A NEMA 17 stepper must hang behind a slide's bearing block, in line with the lead screw. Zero is the motor's front face on the screw's axis. The motor is 42 mm square, with a 22 mm pilot 2 mm high and four M3 threads, 4.5 mm deep, on a 31 mm square. The block's rear face lies 10 mm ahead. Its underside is 7.2 mm below the axis, with an opening 26 mm wide, its lower edges bevelled 1.6 mm, that holds an 18 mm coupling, and two M3 threads in that underside are 14 mm ahead and 16.5 mm either side. The coupling's rear clamp screw, 6.15 mm ahead and 5 mm to the right as seen from the motor, is tightened from below. The bench is 22.6 mm below the axis. The motor weighs 0.35 kg and gives 0.32 N m; technicians will swap it with plain hex keys. 800 a year.

Alignment is the main demand, so the features that set it are cut in one clamping: the pilot bore, and the tenon and cradle that meet the block. The plate is milled from 6061-T6 flat bar and anodised.

The body is 42 mm square and 10 mm thick, which leaves 1.6 mm above the bench. Its bore is 22.03 mm for the pilot. A cradle 5 mm thick reaches 8 mm under the block and sets the height. On it a tenon 25.94 mm wide rises 4 mm into the block's opening and centres the plate within 0.03 mm each way. The bore runs on through it, so two horns remain.

Four counterbored holes hold the motor from the front, before the plate goes on. The cradle's underside lies 0.3 mm above the lower counterbores, so a straight key reaches those screws. Two M3 screws then go up through the cradle, and a 5.5 mm hole reaches the coupling's clamp screw. All three are turned from below, where the bench leaves a hex key no room: 1.6 mm under the body and 7.4 mm under the M3 heads. The slide must therefore come off the bench before its motor is swapped.

CAD program (CadQuery, mm):

```python
"""Motor plate. The motor bears on x = 0, the block on x = MOUNT_T; z = 0 is the bench, AXIS_Z below the screw's axis.

Names that end in _X are places counted from the block's front face.
"""

import cadquery as cq

AXIS_Z = 22.6  # lead screw
M3_CLEAR, M3_HEAD_ROOM = 3.4, 6
LEAD_IN = 0.3  # chamfer at bores, seats and shaft ends
BLOCK_L = 27
BLOCK_Z0 = 15.4
PAIR_W = 3.5
SHOULDER_X = -0.8  # front face of the lead screw's two bearings, each PAIR_W wide
PAIR_X = SHOULDER_X - 2 * PAIR_W  # their rear face, which the coupling's nose meets
ROOM_W = 26
JOIN_X, JOIN_Y = -23, 16.5  # two screws hold the motor plate from below
EDGE = 0.3
MOTOR_W = 42
MOTOR_PITCH = 31
PILOT_D = 22
MOUNT_T, MOUNT_CORNER, MOUNT_HEAD_DEEP = 10, 4, 4
MOUNT_BORE = PILOT_D + 0.03  # centres the motor
CRADLE_L, CRADLE_W, CRADLE_T = 8, 39, 5  # the plate reaches under the block's bridge
TENON_H, TENON_PLAY, TENON_R = 4, 0.06, 1.5  # and up into the coupling's room, which centres it
KEY_HOLE_D = 5.5  # reaches the coupling's rear screw from below
MOTOR_X = -BLOCK_L - MOUNT_T
COUPLING_L = 24
NOSE_L = 2.3
COUPLING_X = PAIR_X - NOSE_L - COUPLING_L / 2
FLEX_SLITS = 9
FLEX_W = 0.6
FLEX_PITCH = 1.3
HUB_L = (COUPLING_L - (FLEX_SLITS - 1) * FLEX_PITCH - FLEX_W) / 2
CLAMP_OFF = 5
CLAMP_AT = (COUPLING_L - HUB_L) / 2
BOTH = (-1, 1)

plate = (
    cq.Workplane("YZ", origin=(0, 0, AXIS_Z))
    .rect(MOTOR_W, MOTOR_W)
    .extrude(MOUNT_T)
    .edges("|X")
    .chamfer(MOUNT_CORNER)
    .faces(">X")
    .edges()
    .chamfer(EDGE)
)

tenon = (
    cq.Workplane("YZ", origin=(MOUNT_T, 0, BLOCK_Z0 + TENON_H / 2))
    .rect(ROOM_W - TENON_PLAY, TENON_H)
    .extrude(CRADLE_L)
)
cradle = (
    cq.Workplane("YZ", origin=(MOUNT_T, 0, BLOCK_Z0 - CRADLE_T / 2))
    .rect(CRADLE_W, CRADLE_T)
    .extrude(CRADLE_L)
    .union(tenon)
    .edges("|X")
    .filter(lambda e: abs(e.Center().y) < ROOM_W / 2 and e.Center().z < BLOCK_Z0 + TENON_H / 2)
    .fillet(TENON_R)
    .faces(">X")
    .edges("|Z")
    .filter(lambda e: e.Center().z > BLOCK_Z0)
    .chamfer(LEAD_IN)
)

bore = (
    cq.Workplane("YZ", origin=(0, 0, AXIS_Z))
    .circle(MOUNT_BORE / 2)
    .extrude(MOUNT_T + CRADLE_L)
)
plate = plate.union(cradle).cut(bore).faces("<X").edges("%CIRCLE").chamfer(LEAD_IN)

plate = (
    plate.copyWorkplane(cq.Workplane("YZ", origin=(MOUNT_T, 0, AXIS_Z)))
    .rarray(MOTOR_PITCH, MOTOR_PITCH, 2, 2)
    .cboreHole(M3_CLEAR, M3_HEAD_ROOM, MOUNT_HEAD_DEEP)
)
plate = (
    plate.copyWorkplane(cq.Workplane("XY", origin=(0, 0, BLOCK_Z0)))
    .pushPoints([(JOIN_X - MOTOR_X, s * JOIN_Y) for s in BOTH])
    .hole(M3_CLEAR, CRADLE_T)
)
plate = (
    plate.copyWorkplane(cq.Workplane("XY", origin=(0, 0, AXIS_Z)))
    .pushPoints([(COUPLING_X - CLAMP_AT - MOTOR_X, -CLAMP_OFF)])
    .hole(KEY_HOLE_D, MOTOR_W)
)

result = plate
```
